A carriage on a gantry takes its cables through an energy chain, whose lower run needs a bed.

- Chain: 100 mm wide, 50 mm high. Datum: the end face of its fixed end bracket.
- The bracket has two M6 threads, 40 mm apart across the chain and 30 mm from the datum. Its screws come from below.
- The chain lifts off the bed into its bend at a point that moves as far as 2972 mm from the datum.
- Brackets support the bed from below at 350, 1150, 1950 and 2750 mm.
- The chain must not wander off sideways.
- Room across: 130 mm
- Chain, cables and hose weigh about 25 kg. Indoors, dusty. 60 a year.

The bed has to guide as well as carry, so it is a channel folded from one sheet. Outside it measures 120 mm, which leaves 114 mm inside for the 100 mm chain: 7 mm a side to run freely. The walls are 50 mm high, level with the chain's top less the floor's thickness.

It starts 15 mm before the datum and is 2990 mm long, so it ends at 2975 mm, just past the last point where the chain touches down.

DC01 folds cleanly at an inner radius of 3 mm, equal to its thickness. The two walls make 3 mm sheet stiff over the 800 mm between brackets. Two 6.6 mm holes, 45 mm from the end, take the chain's screws. The tray is laser cut, folded, welded to its brackets and painted.

The model, in CadQuery:

```python
"""Chain tray, along y about the middle of its length, its underside on z = 0.

The datum, the end face of the chain's fixed bracket, is at y = 1480; the chain runs from there toward -y.
TRAY_Y and X_CHAIN_END are places along the gantry; only their differences shape the tray.
"""

import cadquery as cq

CLEAR = {5: 5.5, 6: 6.6, 8: 9, 10: 11, 12: 13.5, 14: 15.5, 16: 17.5, 20: 24}  # clearance holes
TRAY_W = 120
TRAY_H = 50
TRAY_T = 3
TRAY_Y = (-3125, -135)
CHAIN_SCREW_AT = 30
CHAIN_SCREWS = 40
X_CHAIN_END = -150

TRAY_L = TRAY_Y[1] - TRAY_Y[0]

inside = (
    cq.Workplane("XY", origin=(0, 0, TRAY_T))
    .box(TRAY_W - 2 * TRAY_T, TRAY_L, TRAY_H - TRAY_T, centered=(True, True, False))
    .edges("|Y and <Z")
    .fillet(TRAY_T)
)

screw_holes = (
    cq.Workplane("XY", origin=(0, X_CHAIN_END - CHAIN_SCREW_AT - sum(TRAY_Y) / 2, 0))
    .rarray(CHAIN_SCREWS, 1, 2, 1)
    .circle(CLEAR[6] / 2)
    .extrude(TRAY_T)
)

tray = (
    cq.Workplane("XY")
    .box(TRAY_W, TRAY_L, TRAY_H, centered=(True, True, False))
    .edges("|Y and <Z")
    .fillet(2 * TRAY_T)
    .cut(inside)
    .cut(screw_holes)
)

result = tray
```
